We need the ring that lines up two vacuum flanges, sets their gap and carries the O-ring between them. Take the ring's axis and mid-plane as datum. The flange faces must stop at 1.95 mm either side of the mid-plane, within 0.05 mm each. Each flange has a recess 17.2 mm in diameter, with its floor 4.45 mm from the mid-plane. The flange axes must agree within 0.3 mm.

The line's nominal 16 mm bore must stay open. The O-ring, 18 mm bore and 5 mm cord when free, sits centred on the mid-plane. It needs 1 to 6% stretch and must stay on during handling, without glue.

A hard-tightened clamp presses the flanges together with 2 kN. The ring sees vacuum, pump-oil vapour, bake-out at 150 °C and at most 200 °C, and gets knocked in service. Quantity: 50,000 a year.

Two 17 mm spigots do the centring. Each flange can shift 0.1 mm, so the pair stays within about 0.2 mm. The 16 mm bore leaves them a 0.5 mm wall, which flare and chamfer thin to 0.25 mm at the tips, and stainless steel 304 resists dents better there than aluminium. At 8 mm overall, the spigots end 0.45 mm short of the recess floors and take no clamp load.

A 3.9 mm wide rib is the stop. Its root radii are 0.1 mm, so they end at the recess diameter and a centred flange lands flat. The weakest section, 71 mm² under the seat, peaks at about 93 MPa at 2 kN, with bending.

The O-ring's seat is a groove of 2.6 mm radius with an 18.6 mm root, for 3.3% stretch. Lips 0.5 mm high keep the rubber from sliding off.

The ring is turned from tube in one grip, which keeps spigots, rib and seat true to each other. The bore flares to 16.3 mm at both ends, so gas enters even an off-centre ring over a taper, not a sharp step.

The model, in CadQuery:

```python
"""Centering ring."""

import cadquery as cq

SPIGOT_D = 17  # ISO 2861 KF16: enters the flange's recess, 17.2 x 2.5 deep
WIDTH = 8  # ISO 2861, over both spigots
RIB_W = 3.9  # ISO 2861: the metal stop between the flange faces
RIB_D = 19.6
BORE = 16
MOUTH_D = 16.3  # the bore flares at both ends
MOUTH_L = 1.3
SEAT_D = 18.6  # root of the seat, stretches the O-ring by 3.3%
SEAT_R = 2.6  # a little more open than the cord
ROOT_R = 0.1
EDGE = 0.1  # chamfer on spigots and rib
SEAT_CENTRE_D = SEAT_D + 2 * SEAT_R

# Sleeve and rib
sleeve = cq.Workplane("XY").circle(SPIGOT_D / 2).extrude(WIDTH / 2, both=True)
sleeve = sleeve.faces("|Z").edges().chamfer(EDGE)
rib = cq.Workplane("XY").circle(RIB_D / 2).extrude(RIB_W / 2, both=True)
rib = rib.faces("|Z").edges().chamfer(EDGE)

reach = (SPIGOT_D + RIB_D) / 4  # between the spigot's radius and the rib's
roots = cq.selectors.BoxSelector(
    (-reach, -reach, -RIB_W / 2 - EDGE),
    (reach, reach, RIB_W / 2 + EDGE),
    boundingbox=True,
)
ring = sleeve.union(rib).edges(roots).fillet(ROOT_R)

# Seat for the O-ring
seat = (
    cq.Workplane("XZ")
    .moveTo(SEAT_CENTRE_D / 2, 0)
    .circle(SEAT_R)
    .revolve(360, (0, 0, 0), (0, 1, 0))
)

# Bore, flared at both ends
bore = (
    cq.Workplane("XZ")
    .polyline(
        [
            (0, -WIDTH / 2),
            (MOUTH_D / 2, -WIDTH / 2),
            (BORE / 2, -WIDTH / 2 + MOUTH_L),
            (BORE / 2, WIDTH / 2 - MOUTH_L),
            (MOUTH_D / 2, WIDTH / 2),
            (0, WIDTH / 2),
        ]
    )
    .close()
    .revolve(360, (0, 0, 0), (0, 1, 0))
)

result = ring.cut(seat).cut(bore)
```
